This pin works a toy claw's jaws along the axis about which the claw rolls, sliding some 6 mm and turning 180° with the claw. From its rear end as datum, a 3 mm board with a slot 3.3 mm wide pulls it between 2.15 and 5.15 mm, through a 3.2 × 7 × 0.5 mm washer and a 0.6 mm DIN 6799 clip of size 2.3; it runs through 5.3 mm holes from 25.8 to 38.8 mm; and at 57 mm a 12 mm pot magnet in the claw clings to it with up to 50 N, coming off through 12.4 mm holes when the claw is changed. Children touch it, so lead must stay under 100 ppm, and under 90 ppm in any plating; 3,000 are needed a year.

The magnet needs a ferritic steel and the lead limit rules out leaded free-cutting grades, so the pin is S235, turned and nickel-plated against rust.

Its head is 11.8 mm across. That covers both poles of the 12 mm pot magnet and still passes the 12.4 mm holes. At 2.5 mm it is thick enough to carry the magnet's flux and a firm pull.

The body is 5 mm, for the 5.3 mm holes. At the rear a 3 mm neck, 5.5 mm long, drops into the board's slot. The clip's groove starts 1 mm from the end and is 0.65 mm wide. The board then sits between washer and shoulder with 0.4 mm of play, so the pin can turn.

The pin is over ten times as long as it is thick, so a 1.6 mm centre in its end supports it while it is turned. This is a 60° cone, to fit a lathe's 60° centre: in a plain 90° cone, 0.8 mm deep, that would touch only with its tip and stand 0.34 mm clear all round at the mouth. A 0.8 mm pilot hole, 1.7 mm deep from the end face to where its drill's point begins, leaves room for the tip, which reaches 1.39 mm. The pilot runs under the groove, whose 2.3 mm core is the weakest section: 50 N / 3.65 mm² = 14 MPa, against 235.

The part in CadQuery (millimetres):

```python
"""Push pin."""

import cadquery as cq

PUSH_PIN, PUSH_HEAD = (106, 163), (11.8, 2.5)
PUSH_PIN_D, PUSH_NECK_D, PUSH_NECK_L, CENTRE_D = 5, 3, 5.5, 1.6
PILOT_D, PILOT_L = 0.8, 1.7  # from the end face to where the drill's point begins
CLIP = (2.3, 6, 0.6)
CLIP_AT = 1
CLIP_GROOVE = CLIP[2] + 0.05


def turned(*points):
    """A body of revolution about Z from points (radius, z)."""
    return cq.Workplane("XZ").polyline(points).close().revolve(360, (0, 0), (0, 1))


# Its neck turns in the board's slot, and the claw's magnet clings to its head
r, neck, head, length = PUSH_PIN_D / 2, PUSH_NECK_D / 2, PUSH_HEAD[0] / 2, PUSH_PIN[1] - PUSH_PIN[0]
groove, groove_end = CLIP[0] / 2, CLIP_AT + CLIP_GROOVE
centre, pilot = CENTRE_D / 2, PILOT_D / 2
piece = turned((0, PILOT_L + pilot / 3**0.5), (pilot, PILOT_L), (pilot, (centre - pilot) * 3**0.5), (centre, 0),  # 120° drill point, 60° cone
               (neck - 0.2, 0), (neck, 0.2), (neck, CLIP_AT), (groove, CLIP_AT), (groove, groove_end),
               (neck, groove_end), (neck, PUSH_NECK_L), (r - 0.3, PUSH_NECK_L), (r, PUSH_NECK_L + 0.3), (r, length - PUSH_HEAD[1]),
               (head, length - PUSH_HEAD[1]), (head, length - 0.3), (head - 0.3, length), (0, length))

result = piece
```
